To read small wells, a microplate must always lie against the same two walls of its nest. This lever presses its front left corner at 45 degrees, to the right and back, with about 1.3 N, and lets go when the drawer is fully out.

Datum: the lever's pivot, a 4 mm shoulder screw 6 mm long; x right, y back.
- Pocket in the anodised drawer: x -13 to 30, y -36.1 to 7.9, 6 mm deep.
- Plate corner: 22.1/-23.8, radius 3, from below the pocket's floor to 5.1 mm above it. The plate has up to 0.8 mm of play each way.
- Spring: pulls 5.3 N towards an anchor at 8/26. It hooks on an M3 anchor.
- Release: at the end of the stroke a fixed face stands at x -5.5, y -37 to -26.5, 8 to 20 mm above the pocket's floor.
- Carriage: a face at x -11, above the pocket.

In an empty nest the lever must stop by itself. It works dry at 40 °C. 1,000 a year.

The lever rubs on the drawer, the screw and the plate without grease, so I mill it from acetal, which slides dry and is kind to the plate.

The pushing face slopes at 45 degrees and its line runs through the pivot. It meets the rounded corner 32.5 mm out. The spring's anchor is 8 mm to the side of the pivot, which gives 5.3 x 8 / 32.5 = 1.3 N, or 0.9 N towards each wall.

A 5 mm post rises 9 mm above the lever at -5.5/-31. The fixed face pushes it back 2.5 mm, and the slanted face retreats 2.5 x 32.5 / 31 = 2.6 mm. The plate's play takes up at most 1.1 mm in that direction, so it drops in freely. The post keeps 0.5 mm from the carriage.

With no plate, the heel at the rear meets the pocket's wall after 3.5 degrees. The lever is 5.8 mm thick, 0.2 mm less than the screw's shoulder, so tightening can't clamp it. The inside corner has a 3.2 mm radius for a 6 mm cutter.

The model, in CadQuery:

```python
"""Pusher. Its slanted face pushes the plate's corner to the nest's rear and right walls; its heel stops it in an empty nest."""

import cadquery as cq

pusher_h = 5.8
pusher_post = (-5.5, -31)
pusher_anchor = (8, -14)

# (x, y, corner radius)
corners = [(-5, 7.3, 4), (-9, -34.5, 3), (22, -30, 1), (26, -26, 1), (11, -11, 3.2), (11, 7.3, 1)]

part = cq.Workplane("XY").polyline([c[:2] for c in corners]).close().extrude(pusher_h)
for x, y, r in corners:
    part = part.edges(cq.selectors.NearestToPointSelector((x, y, pusher_h / 2))).fillet(r)

part = (
    part.faces(">Z")
    .workplane(origin=(0, 0, 0))
    .pushPoints([(0, 0)])
    .hole(4.1)
    .pushPoints([pusher_anchor])
    .hole(3)
)

post = cq.Workplane("XY", origin=(*pusher_post, pusher_h)).circle(5 / 2).extrude(9)

result = part.union(post)
```
